A floor robot's left drive wheel hangs on a swinging arm that also holds its motor and gears. Design the arm's main body; a separate cover closes it at z = 16.2 mm. Datum: pivot axis, x towards the wheel axle, z outboard from the motor's face.

- Motor on the pivot: 24.4 mm across, reaching inboard, boss 6.4, two M2 threads 17 apart.
- Inner pivot seat in the housing: bore 28.2, z = -24 to -21.
- Gear pins: 2 mm at x = 15, 3 mm at x = 33. Gears 24.6 and 29.5 across, from z = 3 and 6.6.
- Axle at x = 57 in a bush 12 x 8 long from z = 1.2; its gear is 38.6 across.
- Tyre 70 across, z = -1.2 to -19.
- Lifting cord (97 N peak, z = 4.5) and spring (z = 10.5) pull 35 from the pivot, 101 degrees from x.
- Wheel load 22 N; hair and dust; 300,000 a year.

The arm has to carry the wheel, hold three gear centres true and keep hair out, so I make it an open box that its cover closes. Glass-filled nylon, injection moulded, gives the stiffness and takes the pressed pins and bush.

The floor is 2 mm and the walls taper from 2.1 at the foot to 1.5 at the rim, with a 1 mm fillet between them. Inboard, a sleeve surrounds the motor and ends in a 28 mm journal, so the motor's housing is also the pivot. The sleeve's radius is 14.8 and the tyre comes to 22 from the pivot, which leaves 7 mm.

The bush sits in a 16.4 mm boss and is gripped over 5.2 mm of its length. A horn reaches 35 mm from the pivot. Its 7 mm boss rises to z = 6.3, so the cord pulls on the boss itself, and only the spring hooks on the slender pin above it.

The model, in build123d:

```python
"""Left arm."""

import math
from build123d import *

DRAFT, LOW_DRAFT = 0.6, 1.2  # degrees, on tall and on low walls
ROOT, THIN_ROOT = 1, 0.8  # fillets in inside corners and at the foot of walls and posts
GRIP = 0.04  # interference of a press fit; what is pressed in is also knurled, keyed or shut in
BIG_PILOT = 2.05
BIG_BOSS = 5.8
SMALL_PILOT = 1.7
SMALL_BOSS = 4.8
TOP = 79.8
ARM_X = 132
ARM_L = 57
FIRST_AT, SECOND_AT = 15, 33
ARM_SCREWS = [(-10.4, 0), (40.5, 16.4), (40.5, -16.4)]
HORN_R, HORN_ANGLE = 35, 101
WELL_X = (111, 152.2)


def polar(r, angle, about=(0, 0)):
    return about[0] + r * math.cos(math.radians(angle)), about[1] + r * math.sin(math.radians(angle))


def rect(x0, x1, y0, y1, r=0):
    with BuildSketch() as s, Locations(((x0 + x1) / 2, (y0 + y1) / 2)):
        RectangleRounded(abs(x1 - x0), abs(y1 - y0), r) if r else Rectangle(abs(x1 - x0), abs(y1 - y0))
    return s.sketch


def tile(size, at=(0, 0), r=0, grow=0):
    return rect(at[0] - size[0] / 2 - grow, at[0] + size[0] / 2 + grow, at[1] - size[1] / 2 - grow, at[1] + size[1] / 2 + grow, r + grow if r else 0)


def discs(d, *spots):
    with BuildSketch() as s, Locations(*(spots or [(0, 0)])):
        Circle(d / 2)
    return s.sketch


def link(a, da, b, db=None):
    """Two circles and the tangents between them."""
    db = db or da
    way = math.degrees(math.atan2(b[1] - a[1], b[0] - a[0]))
    spread = math.degrees(math.acos((da - db) / 2 / math.dist(a, b)))
    with BuildSketch() as s:
        with BuildLine():
            ThreePointArc(polar(da / 2, way + spread, a), polar(-da / 2, way, a), polar(da / 2, way - spread, a))
            Line(polar(da / 2, way - spread, a), polar(db / 2, way - spread, b))
            ThreePointArc(polar(db / 2, way - spread, b), polar(db / 2, way, b), polar(db / 2, way + spread, b))
            Line(polar(db / 2, way + spread, b), polar(da / 2, way + spread, a))
        make_face()
    return s.sketch


def prism(sketch, z0, z1, draft=DRAFT):
    """The sketch at z0, drawn out to z1 and narrowing by the draft."""
    solids = []
    for face in sketch.faces():
        solid = Solid.extrude(face.translate((0, 0, z0)), (0, 0, z1 - z0))
        if draft:
            solid = solid.draft([f for f in solid.faces() if abs(f.normal_at().Z) < 0.5], Plane((0, 0, z0), z_dir=(0, 0, z1 - z0)), draft)
        solids.append(solid)
    return solids[0] if len(solids) == 1 else Part(solids)


def pad(sketch, z0, z1, draft=DRAFT):
    add(prism(sketch, z0, z1, draft))


def pocket(sketch, z0, z1, draft=DRAFT):
    add(prism(sketch, z0, z1, draft), mode=Mode.SUBTRACT)


def footed(standing, z, r=ROOT):
    """Walls or posts as they rise from the level z, with a fillet round their foot."""
    solids = []
    for solid in standing.solids():
        box = solid.bounding_box()
        bed = prism(tile(tuple(box.size), tuple(box.center()), grow=5), z, z - math.copysign(TOP, box.center().Z - z), 0)
        whole = solid.fuse(bed).solid()
        floor = whole.faces().filter_by_position(Axis.Z, z - 0.001, z + 0.001).filter_by(Plane.XY)
        solids.append(whole.fillet(r, [edge for edge in floor.edges() if edge not in bed.edges()]).cut(bed).solid())
    return Part(solids)


def stand(sketch, z0, z1, draft=DRAFT):
    """A pad with a fillet at its foot."""
    add(footed(prism(sketch, z0, z1, draft), z0))


def rounded(room, mouth, r=ROOT):
    """A room with its corners rounded, but for those round its mouth at that level."""
    return Part([solid.fillet(r, [edge for edge in solid.edges() if abs((edge @ 0.5).Z - mouth) > 0.001]) for solid in room.solids()])


def walls(outer, inner, z0, z1, r=THIN_ROOT):
    """The walls of a case on its floor z0, with a fillet inside."""
    add(prism(outer, z0, z1, LOW_DRAFT) - rounded(prism(inner, z0, z1, -LOW_DRAFT), z1, r))


def bore(d, spots, z0, z1):
    pocket(discs(d, *spots), z0, z1, DRAFT if abs(z1 - z0) > 8 else 0)


def cut(*solids):
    add([s for solid in solids for s in solid.solids()], mode=Mode.SUBTRACT)


def lead_in(d, spots, z, way, size=0.4):
    """A chamfer at the mouth z of holes that run that way."""
    cut(*(Solid.make_cone(d / 2 + size, d / 2 - 0.2, size + 0.2, Plane((*spot, z), z_dir=(0, 0, way))) for spot in spots))


def seats(d, spots, z0, z1):
    """Holes that take a pressed pin or bush from z0."""
    d -= min(GRIP, round(d / 110, 2))
    pocket(discs(d, *spots), z0, z1, 0)
    lead_in(d, spots, z0, 1 if z1 > z0 else -1, 0.3)


def grown(d, height):
    """The root of a drafted boss that is d across at its end."""
    return d + 2 * abs(height) * math.tan(math.radians(DRAFT))


def bosses(spots, z0, z1, d=BIG_BOSS, pilot=BIG_PILOT, deep=7.4, foot=False):
    """Screw bosses that grow from z0 to z1, with or without a fillet at the foot."""
    (stand if foot else pad)(discs(grown(d, z1 - z0), *spots), z0, z1)
    bore(pilot, spots, z1, z1 - math.copysign(deep, z1 - z0))


def small_bosses(spots, z0, z1, foot=False):
    bosses(spots, z0, z1, SMALL_BOSS, SMALL_PILOT, 5.6, foot)


HORN = polar(HORN_R, HORN_ANGLE)


def arm_outline(by=0):
    return link((0, 0), 27.8 - 2 * by, (ARM_L, 0), 44.4 - 2 * by)


def arm_plate():
    return arm_outline() + link((0, 0), 22, HORN, 10)


with BuildPart() as p:
    plate = arm_plate() + discs(29.8)
    pad(plate, 0, 2, LOW_DRAFT)
    walls(arm_outline(0.1), arm_outline(2.2), 2, 16.2, ROOT)
    add(footed(prism(discs(29.6), 0, WELL_X[0] + 0.3 - ARM_X), 0) & prism(plate, 0, -24))  # sleeve round the motor
    pad(discs(28), WELL_X[0] + 0.3 - ARM_X, -24, 0)  # journal
    cut(rounded(prism(discs(25.2), -24, 0), -24, THIN_ROOT))
    small_bosses(ARM_SCREWS, 2, 16.2)
    for spot, d, top, pin in (((FIRST_AT, 0), 6, 2.8, 2), ((SECOND_AT, 0), 7, 6.4, 3), (HORN, 7, 6.3, 3)):
        pad(discs(d, spot), 2, top)
        seats(pin, [spot], top, 1)
    stand(discs(16.4, (ARM_L, 0)), 2, 10.3, LOW_DRAFT)
    pocket(discs(13, (ARM_L, 0)), 10.3, 6.7, LOW_DRAFT)
    seats(12, [(ARM_L, 0)], 6.7, 1.2)
    bore(8.4, [(ARM_L, 0)], 0, 1.2)
    bore(6.5, [(0, 0)], 0, 2)
    bore(2.2, [(0, 8.5), (0, -8.5)], 0, 2)

result = p.part
```
